Inside a welding torch, this piece passes 500 A and shielding gas from the cable to a removable neck. z runs forward from the wrist's front face, in mm; angles are round the axis.

- Insulating bush round it: 32 bore, shoulder at z 71 with a 25.5 hole; 7.6 tool holes at z 111.5, 25° and 295°; a groove for a round key, 4 × 8, at radius 15.5, 90°, ending near z 130
- Cable stud: M14 × 1.5, 16.5 long, 22 shoulder at z 71, tightened to 20 N m before assembly
- Neck's plug: 12.44 tail from z 90.5 with two O-rings for a 12.5 bore; 15° half-angle cone, 18 across at z 108.5; 17.96 body to z 130; dimples facing the tool holes; 4 mm keyway at 195°, z 112, floor at radius 6.7
- Insulating washer: presses at z 130 with 5.3 kN

600 a year.

Current decides the material: copper, turned from bar. Round the stud's thread it still has about 650 mm², so 500 A is under 1 A/mm².

Socket, cone and seal bore are cut in one chucking, because the plug must seat on its cone and seal on its tail together. The 12.5 mm seal bore is also the core of the M14 × 1.5 thread, so one drilling serves both. Less the plug's keyway, the cone gives about 470 mm² of contact.

Two M6 cross holes at z 111.5 take screws that press in the plug's dimples. The wall there is 7 mm, enough thread for them. A 3.97 mm hole at 195° grips the pin that enters the keyway.

The outside is 31.96 mm, to slide into the bush. Two flats, 27 mm across, at the front 10 mm let a spanner hold the block while the stud is tightened. A 4 mm hole at 90°, open along its outer side, takes the round key, so later torque doesn't turn the block in its bush.

The part in FreeCAD (millimetres):

```python
"""Connector block."""

import math
import FreeCAD as App
import Part
from FreeCAD import Vector

SLIP = 0.04
BREAK = 0.5
DOWEL_D = 4
REAMED = 0.03
DOWEL_TIGHT = DOWEL_D - REAMED
NECK_CLOCK = 15
LOCK_Z = 111.5
LOCK_ANGLES = (25, 295)
BLOCK_D = 32
BLOCK_REAR = 71
BLOCK_FRONT = 130
BLOCK_FLATS, BLOCK_FLATS_REAR = 27, 120
BLOCK_KEY_R, BLOCK_KEY_ANGLE, ROUND_KEY_L = 15.5, 90, 8  # a round key lies along the seam of block and bush, without play
SOCKET_D = 18
SEAL_BORE = 12.5
SEAT_ANGLE, SEAT_FRONT = 15, 108.5  # the cone on which the current passes from block to plug
NECK_KEY_Z = 112
NECK_KEY_ANGLE = NECK_CLOCK + 180
STUD_D = 14
STUD_PITCH = 1.5
STUD_L = 16.5


def half_section(*corners):
    """The face to revolve: corners are (diameter, z), with the size of the chamfer where the edge is broken."""
    places = [Vector(corner[0] / 2, 0, corner[1]) for corner in corners]
    points = []
    for i, corner in enumerate(corners):
        place = places[i]
        if len(corner) == 3:
            for neighbour in (places[i - 1], places[(i + 1) % len(places)]):
                along = neighbour - place
                points.append(place + along * (corner[2] / along.Length))
        else:
            points.append(place)
    return Part.Face(Part.makePolygon(points + points[:1]))


def cone_length(large, small, angle):
    """Of a cone between two diameters, at that half angle."""
    return (large - small) / 2 / math.tan(math.radians(angle))


def polar(radius, angle, z=0):
    a = math.radians(angle)
    return App.Placement(Vector(radius * math.cos(a), radius * math.sin(a), z), App.Rotation())


def radial(angle, radius, z):
    """A place on a cylinder, with its z axis pointing outward."""
    turn = App.Placement(Vector(0, 0, 0), App.Rotation(Vector(0, 0, 1), angle))
    return turn * App.Placement(Vector(radius, 0, z), App.Rotation(Vector(0, 1, 0), 90))


def bored(d, depth, place):
    """The tool for a plain or flat-bottomed hole down from that place."""
    return Part.makeCylinder(d / 2, depth, Vector(0, 0, -depth)).transformed(place.toMatrix())


def flats(across, rear, front):
    """The tools for two spanner flats, square to x."""
    return [Part.makeBox(20, 100, front - rear, Vector(x, -50, rear)) for x in (across / 2, -across / 2 - 20)]


BLOCK_KEY_FLOOR = BLOCK_FRONT - ROUND_KEY_L - BREAK
STUD_DEPTH, STUD_RUN_OUT = STUD_L + 1, 2.5


def stud_socket(z):
    """Corners of the tapped socket for a terminal's stud, from its floor to its mouth at z."""
    core, deep = STUD_D - STUD_PITCH, z + STUD_DEPTH + STUD_RUN_OUT
    return (core, deep), (core, z + STUD_DEPTH), (STUD_D, z + STUD_DEPTH), (STUD_D, z)


def seat_z(d):
    """Where the cone of block and plug has that diameter."""
    return SEAT_FRONT - cone_length(SOCKET_D, d, SEAT_ANGLE)


outside = BLOCK_D - SLIP
section = half_section((outside, BLOCK_REAR, 0.3), (outside, BLOCK_FRONT, BREAK), (SOCKET_D, BLOCK_FRONT, BREAK),
                       (SOCKET_D, SEAT_FRONT), (SEAL_BORE, seat_z(SEAL_BORE)), *stud_socket(BLOCK_REAR))
block = section.revolve(Vector(0, 0, 0), Vector(0, 0, 1), 360).removeSplitter()

tools = flats(BLOCK_FLATS, BLOCK_FLATS_REAR, BLOCK_FRONT)
tools.append(bored(DOWEL_D, BLOCK_FRONT - BLOCK_KEY_FLOOR, polar(BLOCK_KEY_R, BLOCK_KEY_ANGLE, BLOCK_FRONT)))
for angle in LOCK_ANGLES:
    tools.append(bored(6, BLOCK_D / 2, radial(angle, BLOCK_D / 2, LOCK_Z)))
tools.append(bored(DOWEL_TIGHT, BLOCK_D / 2, radial(NECK_KEY_ANGLE, BLOCK_D / 2, NECK_KEY_Z)))
for tool in tools:
    block = block.cut(tool)

result = block.removeSplitter()
Part.show(result)
```
